A robot's wrist housing joins two gears at right angles and is measured from the pitch axis and the arm's middle plane. The pitch gear's output is 70 mm across, lies 10 mm to one side of that plane and has eight M3 screws on a 58 circle; a 90 x 96 x 5 lip seal runs on its case. The roll gear sits 162 mm ahead, with a 50 mm pilot and six M3 screws on a 60 circle, and behind its face come a 50 mm motor without bearings to 20 mm deep, a 46 mm brake to 34 and a 26 x 5 bearing. An 84 x 50 mm circuit board needs a place inside, on four M3 screws at 76 x 42, and a camera rail stands 58 mm above the axis, 64 ahead, on two M4 screws 50 apart. A 16 mm cable tube is pressed in on the pitch axis, the roll encoder sits behind the bearing on two M3 screws 36 apart, and the camera plugs into an M12 socket with an M16 thread. The load is 47 N m in rain and hose; 50 a year.

The roll motor has no bearings of its own, so gear pilot, stator, brake and tail bearing must share one axis. I bore all four seats from the front in one setting, in a single block of 6061-T6.

One 50.05 mm bore, 20 deep, takes the gear's pilot and then the stator. Behind it come the 46.05 mm brake bore and the bearing's seat in a bulkhead.

The pitch gear drives a 6 mm floor. The 47 N m on eight screws at 29 mm radius is about 200 N each, which the clamped faces carry. A 96 mm recess on that side holds the lip seal.

The other side is open, for wiring and the board, and has a land for a gasketed cover, at least 7 mm wide except under the camera rail. Inner corners of 8.5 mm or more let a stout cutter reach the depth. The body rises to 58 mm under the camera rail and is hollow there, to save weight.

The model, in build123d:

```python
"""Wrist housing."""

import math
from typing import NamedTuple
from build123d import *

X, Y, Z = Vector(1, 0, 0), Vector(0, 1, 0), Vector(0, 0, 1)


def polar(r, angle):
    return r * math.cos(math.radians(angle)), r * math.sin(math.radians(angle))


def circle_of(count, pcd, about=(0, 0)):
    """A bolt circle that straddles its axes."""
    return [(about[0] + u, about[1] + v) for u, v in (polar(pcd / 2, 360 * (k + 0.5) / count) for k in range(count))]


def grid(us, vs):
    return [(u, v) for u in us for v in vs]


def corners(u, v, about=(0, 0)):
    return grid((about[0] - u, about[0] + u), (about[1] - v, about[1] + v))


PITCH = {2: 0.4, 3: 0.5, 4: 0.7, 5: 0.8, 6: 1, 8: 1.25, 12: 1.5, 16: 1.5, 20: 1.5}
CLEAR = {2: 2.4, 3: 3.4, 4: 4.5, 5: 5.5, 6: 6.6, 8: 9}
BEARING_FIT = 0.008
SLIP = 0.05
LEAD_IN = 0.5
PICATINNY_BOLTS = [(-25, 0), (25, 0)]


class Reducer(NamedTuple):
    """A sealed hollow strain wave unit, type SHG-2UH-LW, with a crossed roller at its output and two ball bearings on its input shaft: z = 0 is the motor's side, the output looks up."""
    size: int
    d: float
    ring: float
    output: float
    length: float
    pilot: float
    shaft: float
    shaft_d: float
    bore: float
    screw: int
    grip: float
    ring_bolts: list
    output_bolts: list


SIZE_20 = Reducer(20, 90, 16, 70, 32, 56, 17, 30, 21, 3, 10, circle_of(8, 80), circle_of(8, 58))
SIZE_14 = Reducer(14, 70, 14, 50, 28, 50, 12, 20, 14, 3, 10, circle_of(6, 60), circle_of(6, 36))
CABLE_TUBE = 16
ENCODER_BOLTS = [(0, -18), (0, 18)]
DRIVER_HOLES = corners(38, 21)
RIM = 7
FORE_Y = (-93.5, -42)
WRIST_R, WRIST_H, WRIST_Y, WRIST_NOSE, WRIST_FLOOR, BULKHEAD = 50, 38, (-38, 42), -162, -4, -122
WRIST_BOLTS = [(-135, -30), (-135, 30), (-70, -34.5), (-89, 53), (-39, 53), (0, 46.5), (0, -46.5), (46.5, 0)]
WRIST_RAIL, WRIST_DRIVER, WRIST_SOCKET, WRIST_FLAT = (-64, 58), -14, 46, 49
PURGE_PORTS = grid((-55.5,), (-16, 16))  # the wrist is leak-tested through them, and two screws shut them
ROLL_LEAD = 25


def rect(u0, u1, v0, v1, r=0):
    with BuildSketch() as s, Locations(((u0 + u1) / 2, (v0 + v1) / 2)):
        RectangleRounded(abs(u1 - u0), abs(v1 - v0), r) if r else Rectangle(abs(u1 - u0), abs(v1 - v0))
    return s.sketch


def discs(d, points=((0, 0),)):
    with BuildSketch() as s, Locations(*points):
        Circle(d / 2)
    return s.sketch


def slot(a, b, d):
    with BuildSketch() as s, Locations(((a[0] + b[0]) / 2, (a[1] + b[1]) / 2)):
        SlotCenterToCenter(math.dist(a, b), d, rotation=math.degrees(math.atan2(b[1] - a[1], b[0] - a[0])))
    return s.sketch


def poly(points, r=0):
    clockwise = sum(a[0] * b[1] - a[1] * b[0] for a, b in zip(points, [*points[1:], points[0]])) < 0
    with BuildSketch() as s:
        Polygon(*(points[::-1] if clockwise else points), align=None)
        if r:
            fillet(s.vertices(), r)
    return s.sketch


def blend(sketch, hollow=0, proud=0):
    """Rounds a sketch's sharp hollow corners, and its sharp proud ones."""
    faces = []
    for face in sketch.faces():
        for radius, is_proud in ((hollow, False), (proud, True)):
            sharp = []
            for corner in face.vertices() if radius else ():
                at = Vector(corner)
                ways = [e.tangent_at(t) * (1 - 2 * t) for e in face.edges() for t in (0, 1) if (e.position_at(t) - at).length < 1e-5]
                if (between := ways[0] + ways[1]).length > 0.02 and face.is_inside(at + between.normalized() * 0.05) == is_proud:
                    sharp.append(corner)
            face = face.fillet_2d(radius, sharp) if sharp else face
        faces.append(face)
    return Sketch(faces)


def pad(sketch, a, b, axis=Z, mode=Mode.ADD):
    """Extrudes from a to b along an axis. Sketches lie in (y, z) for X, (x, z) for Y and (x, y) for Z."""
    plane = Plane.YZ if axis.X else Plane.XZ if axis.Y else Plane.XY
    sketches = sketch if isinstance(sketch, list) else [sketch]
    extrude([Pos(axis * min(a, b)) * (plane * f) for s in sketches for f in s.faces()], abs(b - a), dir=axis, mode=mode)


def cut(sketch, a, b, axis=Z):
    pad(sketch, a, b, axis, Mode.SUBTRACT)


def on_x(x, points):
    return [(x, y, z) for y, z in points]


def on_y(y, points):
    return [(x, y, z) for x, z in points]


def on_z(z, points):
    return [(x, y, z) for x, y in points]


def shifted(points, u, v=0):
    return [(a + u, b + v) for a, b in points]


def facing(at, out):
    """The place at a point whose z looks along out; its x stays the frame's x."""
    return Location(Plane(at, x_dir=Y if abs(out.X) > 0.99 else X - out * out.X, z_dir=out))


def drilled(d, points, out, depth):
    with Locations(*(facing(p, out) for p in points)):
        Cylinder(d / 2, depth, align=(Align.CENTER, Align.CENTER, Align.MAX), mode=Mode.SUBTRACT)


def tapped(d, points, out, engaged):
    """Threads two pitches deeper than the screw goes, and drilled two more. All are blind but two of the board's, which come out through the floor against the pitch gear's output."""
    drilled(d, points, out, engaged + 2 * PITCH[d])
    drilled(round(d - PITCH[d], 1), points, out, engaged + 4 * PITCH[d])


def seat(d, at, out, depth):
    """A bore that centres something, with its lead-in."""
    drilled(d, [at], out, depth)
    with Locations(facing(at, out)):
        Cone(d / 2, d / 2 + LEAD_IN, LEAD_IN, align=(Align.CENTER, Align.CENTER, Align.MAX), mode=Mode.SUBTRACT)


def wrist_drum(less=0):
    """With a flat for the camera's socket."""
    return discs(2 * (WRIST_R - less)) - Rot(0, 0, WRIST_SOCKET) * rect(WRIST_FLAT - less, WRIST_R + 1, -15, 15)


def wrist_outline():
    x, top = WRIST_RAIL
    return blend(wrist_drum() + poly([(0, -WRIST_H), (WRIST_NOSE + 12, -WRIST_H), (WRIST_NOSE + 12, WRIST_H), (x - 50, WRIST_H), (x - 37, top), (x + 37, top), (0, WRIST_H)]), 8.5)


def wrist_loft(to):
    """The hollow under the camera's rail."""
    return rect(-101, to, 0, WRIST_RAIL[1] - 12, 8.5) + rect(-84, min(to, -44), 0, WRIST_RAIL[1] - 4, 8.5)


def wrist_room():
    return blend(wrist_drum(RIM) + rect(BULKHEAD, 0, RIM - WRIST_H, WRIST_H - RIM, 8.5), 10) + wrist_loft(-33)


WRIST_PORT = Rot(0, -WRIST_SOCKET, 0) * facing((WRIST_FLAT, 26, 0), X)

(near, far), output = WRIST_Y, FORE_Y[1] + SIZE_20.length
with BuildPart() as p:
    pad(wrist_outline(), near, far, Y)
    pad(discs(2 * WRIST_H - 2), WRIST_NOSE, WRIST_NOSE + 12, X)
    for angle in (45, 135):  # facets on the near front corners
        extrude(Rot(angle, 0, 0) * Pos(WRIST_NOSE + 12, 0, 41) * (Plane.XZ * poly([(0, 0), (15, 15), (0, 15)])), 20, both=True, mode=Mode.SUBTRACT)
    drilled(4, on_y(near, PURGE_PORTS), -Y, 12)
    cut(discs(3.3, PURGE_PORTS), near, WRIST_FLOOR, Y)
    cut(wrist_room(), WRIST_FLOOR, far, Y)
    cut(rect(BULKHEAD, -59, RIM - WRIST_H, WRIST_H - RIM, 8.5) + wrist_loft(-59), near + 6, WRIST_FLOOR, Y)
    cut([slot((-110, z), (-60, z), 8) for z in (-8, 8, 24)], near, near + 3.5, Y)
    seat(SIZE_20.d + 6, (0, near, 0), -Y, 6)
    cut(discs(SIZE_20.d + 2), near, output - 3, Y)
    seat(SIZE_20.output + SLIP, (0, output - 3, 0), -Y, 3)
    cut(discs(CLEAR[3], SIZE_20.output_bolts), output, WRIST_FLOOR, Y)
    seat(CABLE_TUBE, (0, WRIST_FLOOR, 0), Y, 6)
    tapped(3, on_y(WRIST_FLOOR, shifted(DRIVER_HOLES, WRIST_DRIVER)), Y, 5)
    tapped(3, on_y(far, WRIST_BOLTS), Y, 7)
    seat(SIZE_14.pilot + SLIP, (WRIST_NOSE, 0, 0), -X, 20)  # the roll motor's stator
    cut(discs(46 + SLIP), WRIST_NOSE, BULKHEAD - 6, X)  # its brake
    seat(26 - BEARING_FIT, (BULKHEAD - 6, 0, 0), -X, 5)  # its tail bearing
    cut([discs(23), discs(3, ENCODER_BOLTS), discs(10.5, [(ROLL_LEAD, 0)])], WRIST_NOSE, BULKHEAD, X)
    tapped(3, on_x(WRIST_NOSE, SIZE_14.ring_bolts), -X, 6)
    tapped(4, on_z(WRIST_RAIL[1], shifted(PICATINNY_BOLTS, WRIST_RAIL[0])), Z, 7)
    drilled(16, [WRIST_PORT.position], WRIST_PORT.z_axis.direction, 10)

result = p.part
```
